- Joins a 4 mm² earth lead to the side of a painted steel machine beam.
- Datum: an M6 thread, 12 mm deep, in the beam's upright side face; y runs along the beam to the rear, z up.
- The beam's top edge is at z +15, and the machine's base at z −35.
- The lead comes from the rear and ends in an angled M4 ring terminal with an 8 mm eye. It should have a screw of its own, so that it can be taken off without loosening the joint to the beam.
- No load but the lead's own pull. Indoor air; the contact has to stay good for years.
- Yearly need: 150.

A short piece of 12 mm steel flat does this: sawn, drilled, tapped and zinc-plated, so that its contact faces do not rust. It measures 30 mm along the beam and 44 mm in height, from z −31 to z +13. That keeps it below the beam's top edge and 4 mm off the base.

One M6 screw clamps it to the beam. Its head is sunk, with 5.5 mm of metal left under it, so an M6 × 16 reaches 10.5 mm into the 12 mm thread. The beam's paint would insulate the block, so the beam's side must be masked, or scraped bare, wherever the block lies on it. A thin coat of contact grease, put on before the block, keeps the bare steel from rusting.

The lead has its own M4 thread, 10 mm deep, in the end face that looks to the rear, where the lead comes from. It lies 19 mm below the M6, clear of that screw's bore, and in the middle of the 12 mm thickness.

The part in CadQuery (millimetres):

```python
"""Earth block. Its origin is the middle of the M6 on the beam's face; here x runs along the beam to the rear, y is up, and z points away from the beam."""

import cadquery as cq

PITCH = {3: 0.5, 4: 0.7, 5: 0.8, 6: 1.0, 8: 1.25, 10: 1.5}
CLEARANCE = {3: 3.4, 4: 4.5, 5: 5.5, 6: 6.6, 8: 9.0}
COUNTERBORE = {3: 6.5, 4: 7.5, 5: 9.5, 6: 11.0, 8: 14.5}
EARTH_L = 30
EARTH_T = 12
EARTH_H = 44
EARTH_DROP = 31
CLAMP_GRIP = 5.5
EARTH_STUD_Z = 12


def tap(body, size, depth):
    """Blind threads, drilled three pitches deeper."""
    return body.cboreHole(round(size - PITCH[size], 1), size, depth, depth + 3 * PITCH[size])


def counterbore(body, size, thickness, grip):
    return body.cboreHole(CLEARANCE[size], COUNTERBORE[size], thickness - grip, thickness)


earth = cq.Workplane("XY", origin=(0, -EARTH_DROP, 0)).box(
    EARTH_L, EARTH_H, EARTH_T, centered=(True, False, False)
)
earth = counterbore(
    earth.copyWorkplane(cq.Workplane("XY", origin=(0, 0, EARTH_T))).pushPoints([(0, 0)]),
    6, EARTH_T, CLAMP_GRIP,
)
earth = tap(
    earth.copyWorkplane(cq.Workplane("YZ", origin=(EARTH_L / 2, 0, 0)))
    .pushPoints([(EARTH_STUD_Z - EARTH_DROP, EARTH_T / 2)]),
    4, 10,
)

result = earth
```
